On a belt drive's shaft, something must fill the space between a roller bearing and a toothed pulley and give an oil seal a surface to run on. Measure from the bearing's outboard face. The shaft is 85 in diameter until 2 mm inside that face, then tapers to 79.95 at 12 mm outside it and stays 79.95. The pulley's face is at 30. The seal is a 100 x 120 x 12, sits from 2 to 14, and is pushed on from the pulley's side after your piece. An M20 bolt at the shaft's end clamps pulley, your piece and bearing ring together with up to 160 kN. The shaft turns at 840 rpm in soil dust. Twenty a year.

The seal fixes the outside at 100, and the gap fixes the length at 30. I turn the sleeve from hollow bar in C45 and grind the outside, since the lip rubs there at 0.1 x 3.14 x 14 = 4.4 m/s. If the steel were left soft, at about 200 HB, the lip would soon wear a groove in it in soil dust. So the outside is induction hardened to at least 55 HRC from 3 to 20, and 1 to 2 mm deep. The heat can move the bore by some hundredths, so the bore and both end faces, which stay soft, are finish-turned after it. Last, the outside is plunge-ground to Ra 0.2 to 0.8. When the surface wears, the sleeve is changed and the shaft stays.

Inside, it must pass over the shaft's taper without wedging on it. The bore narrows from 85 to 80 over the first 14 mm and keeps about 0.35 clear of the taper. The last 16 mm are a straight 80, which slides on with 0.05 of play and centres it on the shaft.

At the bearing's end the face is a ring from 85 to 98, but the bearing ring's own corner of about 2 mm leaves contact only from 89 to 98, 1320 mm². The full clamp load gives 160,000 / 1320 = 121 MPa there, and C45 yields at over 300.

At the pulley's end the outside slopes down to 94, to lead the seal's lip on. A seal for 100 wants a slope of 15 to 30 degrees that starts at 94.5 or less. A plain 2 mm chamfer at 45 degrees would start at 96, and the lip could catch on it and fold. The lead is 3 mm deep and 8 long, about 20 degrees, and reaches the full 100 at 22, clear of the seal. Its edges are rounded by 1 mm, and polished after the grinding. This leaves the pulley a ring from 82 to 92.6, 1450 mm². A keyway in the pulley may take a tenth of that, and the clamp load then gives 160,000 / 1300 = 123 MPa, which the steel bears as well.

The model, in CadQuery:

```python
"""Jack sleeve. The bearing's outboard face, from which the brief measures, lies at z = 50, and the pulley's face at z = 80."""

import cadquery as cq

BEARING_FACE = 50
PULLEY_Z = (80, 218)
JACK_BEARING = (85, 150, 36)
JACK_BORE = 80
JACK_LAND = 100
LEAD = 3, 8  # depth and length of the slope that leads the seal's lip on


def seal_sleeve(seat, bore, d):
    """Stands between a bearing and its pulley, over the shaft's cone; the outer seal runs on it."""
    sleeve = (
        cq.Workplane("XZ")
        .polyline([
            (seat / 2, BEARING_FACE),
            (d / 2 - 1, BEARING_FACE),
            (d / 2, BEARING_FACE + 1),
            (d / 2, PULLEY_Z[0] - LEAD[1]),
            (d / 2 - LEAD[0], PULLEY_Z[0]),
            (bore / 2 + 1, PULLEY_Z[0]),
            (bore / 2, PULLEY_Z[0] - 1),
            (bore / 2, BEARING_FACE + 14),
        ])
        .close()
        .revolve(360, (0, 0), (0, 1))
    )
    # both edges of the lead are rounded, to spare the lip
    return (
        sleeve.edges("%CIRCLE")
        .filter(lambda e: e.radius() > seat / 2 and e.Center().z > BEARING_FACE + 14)
        .fillet(1)
    )


# induction hardened to at least 55 HRC under the seal, then plunge-ground
result = seal_sleeve(JACK_BEARING[0], JACK_BORE, JACK_LAND)
```
